A tendon closes the thumb of a prosthetic hand, and this piece alone must open it again at its root. Each hand has one, so 100 are made a year.

Measured from the root hinge's axis:

- It sits on a bush 4.02 mm across, in a slot 3.2 mm wide.
- It pushes against two roofs, one on each side of the hinge, both 5.3 mm above the axis when the thumb is open.
- The thumb's weight asks 2.75 N mm in the worst position. At least 3.3 N mm are wanted with the thumb open.
- The thumb closes by 60 degrees. The motor should lose no more than 8 N mm to this piece.
- Sweat reaches it, and it works at every grip.

A torsion coil round the bush fits the narrow slot and needs no anchor: its two straight legs simply bear on the roofs. Stainless spring wire stands the sweat.

With 0.4 mm wire and a mean coil diameter of 5 mm, 5.8 turns are 2.9 mm long and fit the 3.2 mm slot. The rate is 193000 × 0.4⁴ / (64 × 5 × 5.8) = 2.7 N mm per radian. Wound up by 80 degrees as it is fitted, it gives 3.7 N mm with the thumb open. After 60 degrees more it gives 6.5 N mm, under the limit, at about 1100 MPa in the wire.

The coil tightens as the thumb closes, so it starts with 4.6 mm inside. Shut, it still has about 4.5 mm and can't seize on the bush. Each leg rises at 35 degrees to its roof.

The model, in CadQuery:

```python
"""Thumb spring, drawn as fitted, with the thumb open: the hinge's axis is Y, and the roofs lie toward +Z.

It must be coiled to its unloaded shape, 80 degrees less wound: about 5.6 turns with a mean diameter of 5.2 mm, and the legs 30 degrees apart instead of the 110 drawn here.
"""

import math
import cadquery as cq

HINGE_ROOF = 5.3
SPRING_WIRE, SPRING_R, SPRING_PITCH, SPRING_SPLAY = 0.4, 2.5, 0.43, 35  # each leg rises to the roof at this angle
JOINT_SPRING = (6, 55, 3.2)
THUMB_SPRING = (JOINT_SPRING[0], 80, JOINT_SPRING[2])  # nominal turns, preload in degrees, width of the slot; the 55 degrees above are for the fingers' outer joints
SPRING_DROP = 0.28  # the legs press the coil down until it hangs on the bush
SPRING_LEG = (HINGE_ROOF + SPRING_DROP - (SPRING_R + SPRING_WIRE / 2) * math.cos(math.radians(SPRING_SPLAY))) / math.sin(math.radians(SPRING_SPLAY))


def polar(radius, angle):
    return radius * math.cos(math.radians(angle)), radius * math.sin(math.radians(angle))


def spring_path(spring):
    """The wire's centre line in a hinge's frame: in along one leg, round the bush, out along the other."""
    high = SPRING_PITCH * (spring[0] - SPRING_SPLAY / 180)
    start = polar(1, 90 - SPRING_SPLAY)
    plane = cq.Plane(origin=(0, -high / 2, -SPRING_DROP), xDir=(start[0], 0, start[1]), normal=(0, 1, 0))
    coil = cq.Wire.makeHelix(SPRING_PITCH, high, SPRING_R).moved(cq.Location(plane)).Edges()[0]
    first, last = coil.positionAt(0), coil.positionAt(1)
    enter, leave = (cq.Vector(way.x, 0, way.z).normalized() * SPRING_LEG for way in (coil.tangentAt(0), coil.tangentAt(1)))  # the legs stand square to the pin
    return cq.Wire.assembleEdges([cq.Edge.makeLine(first - enter, first), coil, cq.Edge.makeLine(last, last + leave)])


sizes = THUMB_SPRING

path = spring_path(sizes)
result = (
    cq.Workplane(cq.Plane(origin=path.positionAt(0), normal=path.tangentAt(0)))
    .circle(SPRING_WIRE / 2)
    .sweep(path, transition="transformed")
)
```
